In the upper link of a patrol robot's folding camera neck, this part closes the front and carries a sealed motor driver behind it, 48 × 34 × 16 mm and 55 g, which sheds its heat through its mounting face. Heights count from the link's lower joint axis: two cross bars, 12 mm square, lie at 56 and 104 mm with their front faces 25 mm ahead of the axis, each with M3 threads 20 mm either side of the middle, between side plates 72 mm apart. The driver is centred at 80 mm, with two M3 threads on a diagonal of 34 × 20 mm, upper left and lower right as seen from the front. Folded, the next link lies 75° from this one about the lower axis, its flat front 30 mm off its centre line; the upper joint's housing, 64 mm across, is centred at 160 mm. Fifty a year, used outdoors.

With a 55 g driver, strength is no issue. Heat and clearance shape this piece. A flat aluminium plate, 3 mm thick, spreads the driver's heat over 71 × 82 mm of open surface. It is laser cut, tumbled because hands can touch it, and anodised against rain.

The 71 mm width ends 0.5 mm short of each side plate's inner face. The lower edge is at 48 mm, just below the first bar. Its corner then stays about 9 mm from the next link's front when the neck is folded. The upper edge is at 130 mm, which covers most of the gap above the second bar and stays about 7 mm from the joint housing.

Four 3.4 mm holes take the screws into the bars, and two more on the diagonal hold the driver. It sits between the bars with 1 mm free above and below.

The part in build123d (millimetres):

```python
"""Upper front, lying on its inner face: y is the height above the link's lower joint axis, z points forward."""

from build123d import *

UP = (0, 0, 1)
SIDES = (1, -1)
UNDER = (Align.CENTER, Align.CENTER, Align.MAX)


def spot(x, y, z, way=UP):
    """A place on a face whose normal is way: where a hole starts or a screw's head bears."""
    return Location(Plane((x, y, z), z_dir=way))


def corners(x, y):
    return [(a * x, b * y) for a in SIDES for b in SIDES]


def mirrored(half):
    """An outline from its right half."""
    return [*half, *[(-x, y) for x, y in reversed(half)]]


CLEAR = {2.5: 2.9, 3: 3.4, 4: 4.5, 5: 5.5, 6: 6.6}  # ISO 273, medium
UNITS = {"Wheel driver": (112, 90, 34), "Computer": (150, 130, 52), "Motion controller": (70, 100, 26), "Router": (70, 100, 26), "Converter": (74, 110, 36),
         "Contactor": (50, 70, 56), "Safety relay": (46, 100, 50), "Precharge unit": (50, 70, 30), "Brake chopper": (130, 90, 40), "Neck driver": (48, 34, 16)}  # width, length, height
INNER_X = 36
FRONT_T = 3
BAR_SCREW_X = 20
UPPER_BARS = (56, 104)
UPPER_FRONT = (48, 130)
NECK_DRIVER_S = 80


def holes(places, d, depth=8):
    with Locations(*places):
        Cylinder(d / 2, depth, align=UNDER, mode=Mode.SUBTRACT)


def outline(points, radius=0):
    face = Face(Wire.make_polygon(points))
    face = face if face.normal_at().Z > 0 else Face(Wire.make_polygon(points[::-1]))
    return face.fillet_2d(radius, face.vertices()) if radius else face


def unit_screws(name):
    w, l, _ = UNITS[name]
    return corners(w / 2 - 7, l / 2 - 7)[::1 if w > 100 else 3]


half = INNER_X
span = UPPER_FRONT
bars = UPPER_BARS
slots = ()
dots = ()
driver = True

with BuildPart() as plate:
    with BuildSketch():
        add(outline(mirrored([(half - 0.5, span[0]), (half - 0.5, span[1])]), 2))
        for x, y, length in slots:
            with Locations((x, y)):
                SlotOverall(length, 4, rotation=90, mode=Mode.SUBTRACT)
        for x, y in dots:
            with Locations((x, y), (-x, y)):
                Circle(2, mode=Mode.SUBTRACT)
    extrude(amount=FRONT_T)
    holes([spot(s * BAR_SCREW_X, y, FRONT_T) for s in SIDES for y in bars], CLEAR[3])
    if driver:
        holes([spot(-x, NECK_DRIVER_S + y, FRONT_T) for x, y in unit_screws("Neck driver")], CLEAR[3])

result = plate.part
```
